An air capacitor's fixed blades need an earthed foot at their front end. It holds the stack and returns up to 15 A at 13.56 MHz to the case floor by the shortest way.

Datum is the floor, directly under the rotor's axis. Two M4 tie rods run rearward through the blades, 20 mm either side and 6.5 mm up. The first blade, 50 mm wide, bears on the foot's rear face. On its front face stands a plastic bearing frame with two 3.2 mm holes, 9 mm either side and 6.5 mm up; the foot has to carry this frame too.

Live screws end inside that frame, 1 mm short of its rear face. Their lowest edge is 18.4 mm up, and they see 316 V peak, twice that on full reflection. Neighbours leave 27 mm to each side. The floor is 2 mm aluminium, bare here and reached from below. Expect to order 300 a year.

The return current sets the form: a solid block with its whole underside on the bare floor. It is milled from 6061 aluminium, which conducts well and holds threads, and gets a conductive conversion coat so that the joint stays good.

At 50 mm wide it backs the first blade across its full width. At 13 mm high it stays 5.4 mm below the live screws. It is 10 mm thick.

The tie rods screw into M4 threads right through the block, so the front of the stack needs no nuts. Two M3 threads between them take the bearing frame's screws.

Three M3 threads in the underside, in the middle and 14 mm either side, pull the block down on the floor. They are 7.5 mm deep and so reach past the height of the cross holes at 6.5 mm. For that reason they are placed between those holes and not in line with them.

The part in CadQuery (millimetres):

```python
"""Stator bus. The origin is on the rotor's axis, 38.9 mm above the floor, in the plane of the front face; y points up, z to the rear."""

import math
import cadquery as cq

SHEET = 2
PITCH = {2: 0.4, 3: 0.5, 4: 0.7, 8: 1.25, 10: 1, 12: 1}
LOAD_AT = (82, 30)
SPUR_M = 1
SPUR_TEETH = 28
WHEEL_TEETH = 52
SPUR_ANGLE = 15.75
MESH_PLAY = 0.2
CENTRES = SPUR_M * (SPUR_TEETH + WHEEL_TEETH) / 2 + MESH_PLAY
ROTOR_AT = (LOAD_AT[0] - CENTRES * math.cos(math.radians(SPUR_ANGLE)), LOAD_AT[1] + CENTRES * math.sin(math.radians(SPUR_ANGLE)))
ROTOR_H = ROTOR_AT[1] - SHEET  # axis over the floor
BLADE_R = 25
BUS_H = 13
BUS_L = 10
TIE_RODS, FRAME_HOLES = [[(s * x, BUS_H / 2 - ROTOR_H) for s in (-1, 1)] for x in (20, 9)]
FEET = (-14, 0, 14)


def tapped(body, places, d, depth):
    body = body.pushPoints(places).hole(d, depth)
    return body.pushPoints(places).hole(d - PITCH[d], depth + 3 * PITCH[d])


bus = (
    cq.Workplane("XY", origin=(0, -ROTOR_H, 0))
    .box(2 * BLADE_R, BUS_H, BUS_L, centered=(True, False, False))
    .copyWorkplane(cq.Workplane("XY", origin=(0, 0, BUS_L)))
    .pushPoints(TIE_RODS)
    .hole(4)
    .pushPoints(FRAME_HOLES)
    .hole(3)
    .copyWorkplane(cq.Workplane("XZ", origin=(0, -ROTOR_H, BUS_L / 2)))
)
bus = tapped(bus, [(x, 0) for x in FEET], 3, 7.5)

result = bus
```
